Operators fill a machine's oil tank by hand through a plastic neck, and we need 3,000 caps a year to close it against chips and coolant splashes at 5 to 40 °C. The neck has an outer thread of 60 mm diameter and 3 mm pitch, which rises 12 mm from a flat flange 66 mm square to a flat top rim. A groove across the rim and down the thread lets air into the tank as the level falls, so its lower end must stay open, and the cap must turn with oily fingers at about 1 N m.

The cap must keep splashes out and still let air in, so it has no seal. Its thread room is 11 mm deep on a 12 mm neck: the ceiling lands on the rim, and the skirt ends 1 mm above the flange. Air enters through that gap and the neck's groove, while the skirt covers the thread against splashes from above.

It is injection moulded in PP, which stands splashed oil and coolant, on a core that unscrews from the thread. The body is 66 mm across, which leaves about 3 mm of wall round the thread; the top is 2.5 mm thick.

Thirty-six ribs stand about 1 mm proud for oily fingers. At their tips, 34 mm from the axis, 1 N m takes 1 / 0.034 = 29 N. They run straight up and narrow by 1°, so they leave the mould without slides.

The model, in build123d:

```python
"""Filler cap."""

from math import radians, tan
from build123d import *

CUT = Mode.SUBTRACT
WALL = 2.5
DRAFT = 0.5
CAP_D, CAP_H, CAP_RIBS = 66, 13.5, 36
CAP_THREAD = 60


def lean(height, angle=DRAFT):
    return abs(height) * tan(radians(angle))


def turned(*profile, mode=Mode.ADD):
    with BuildPart() as feature:
        with BuildSketch(Plane.XZ):
            Polygon(*profile, align=None)
        revolve(axis=Axis.Z)
    add(feature.part, mode=mode)


def block(w, d, r, z0, z1, taper=0, mode=Mode.ADD):
    with BuildPart() as feature:
        with BuildSketch():
            RectangleRounded(w, d, r) if r else Rectangle(w, d)
        extrude(amount=abs(z1 - z0))
        if taper:
            draft(feature.faces().sort_by(Axis.Z)[1:-1], Plane.XY, taper)
    add(Pos(0, 0, z0) * Rot(180 * (z1 < z0), 0, 0) * feature.part, mode=mode)


def boss(d, z0, z1, taper=0, mode=Mode.ADD):
    turned((0, z0), (d / 2, z0), (d / 2 - lean(z1 - z0, taper), z1), (0, z1), mode=mode)


def bore(d, z0, z1, taper=0):
    boss(d, z0, z1, taper, CUT)


with BuildPart() as cap:
    boss(CAP_D, 0, CAP_H, 1)
    fillet(cap.edges().group_by(Axis.Z)[-1], 1.5)
    with PolarLocations(CAP_D / 2 - 0.4, CAP_RIBS):
        block(3, 3.2, 1, 0, CAP_H - 2.5, 1)
    bore(CAP_THREAD, 0, CAP_H - WALL)

result = cap.part
```
